- Job: the lengthwise beam of a tracked carrier's track frame, which carries the bottom wheels. 120 a year.
- Datum: rearmost wheel axle; x forward, z up, in mm.
- Wheel hangers are welded under it at z 50. Each is 106 long, centred on x 0, 245, 490, 735, 980, 1548, 1793, 2038 and 2283.
- On top, at z 100, sit a slide guide (x -2 to 253), a lug (x 374 to 414) and a second beam (x 558 to 2338), all 60 wide.
- Cross members hold the frame at x 70 and 613; a tie joins it to the other at x 368.
- Wheel discs of 170 diameter stand 44 either side of the middle plane; bogie cheeks 10 thick go between.
- An idler of 170 diameter, 30 wide, comes as near as x -130, z 140.
- A cap 3 thick is welded on the front end, at x 2338.
- Worst loads: 22 kN upward on one wheel, or on the idler when it stands at x -255.
- Mud and water.

The seats above and below fix the height at 50 mm. The width is mine, and 60 mm matches the pieces on top and leaves 14 mm to each disc for the cheeks.

The weak place is between x 253 and 558, where only the lug stands on it. With 22 kN on the idler and no help from the tie, the moment at 253 is 22,000 x 325 / 543 x 360 = 4.74 kN m. A 60 x 50 x 6 tube has a section modulus of about 14,100 mm3, so it sees 336 MPa. S355 just holds that; it has to be tested.

The rear end is sawn at 45 degrees. Its underside must reach x -53 for the first hanger, and runs to -57. A square end there would touch the idler, whose rim reaches x -55 at the height of the beam's top. The bevel takes the top edge back to x -7. The front end is square. One saw makes the tube.

Left open, the rear end turns its mouth up at the idler. Mud falls in and rusts the wall from inside, and at 336 MPa there is no wall to spare. So a 3 mm plate, 54 x 62 with corners of 11, is welded all round over the bevel; it stays 27 mm clear of the idler. With the cap in front, it seals the tube.

CAD program (FreeCAD, mm):

```python
"""Lower beam.

The origin is where the bevel crosses the tube's axis: x -32, z 75 from the brief's datum.
BEAM_REAR and BEAM_FRONT count from the rear edge of the carrier's deck.
"""

import math
import FreeCAD as App
import Part
from FreeCAD import Vector


class Tube:
    def __init__(self, w, h, wall):
        self.w = w
        self.h = h
        self.wall = wall


LOWER_TUBE = Tube(60, 50, 6)
BEAM_REAR = 310
BEAM_FRONT = 2680
BEAM_BEVEL = 45
REAR_PLATE, REAR_PLATE_CORNER, REAR_PLATE_T = (54, 62), 11, 3  # covers part of the wall, and leaves the rest to the weld


def plane(origin, x_dir, z_dir):
    rotation = App.Rotation(x_dir, z_dir.cross(x_dir), z_dir, "ZXY")
    return App.Placement(origin, rotation).toMatrix()


def rounded_bar(w, h, radius, length, z=0):
    bar = Part.makeBox(w, h, length, Vector(-w / 2, -h / 2, z))
    return bar.makeFillet(radius, [e for e in bar.Edges if e.BoundBox.ZLength > length / 2])


def hollow(tube, length, x=0):
    outer = rounded_bar(tube.w, tube.h, 2 * tube.wall, length)
    inner = rounded_bar(tube.w - 2 * tube.wall, tube.h - 2 * tube.wall, tube.wall, length)
    return outer.cut(inner).transformed(plane(Vector(x, 0, 0), Vector(0, 1, 0), Vector(1, 0, 0)))


LOWER_LENGTH = BEAM_FRONT - BEAM_REAR
BEVEL = plane(Vector(0, 0, 0), Vector(0, 1, 0), Vector(1, 0, -math.tan(math.radians(BEAM_BEVEL))))

piece = hollow(LOWER_TUBE, LOWER_LENGTH + LOWER_TUBE.h, -LOWER_TUBE.h)
waste = Part.makeBox(200, 200, 100, Vector(-100, -100, -100))
piece = piece.cut(waste.transformed(BEVEL))

# the plate that keeps mud out
plate = rounded_bar(*REAR_PLATE, REAR_PLATE_CORNER, REAR_PLATE_T, -REAR_PLATE_T)
piece = piece.fuse(plate.transformed(BEVEL)).removeSplitter()

result = piece
Part.show(result)
```
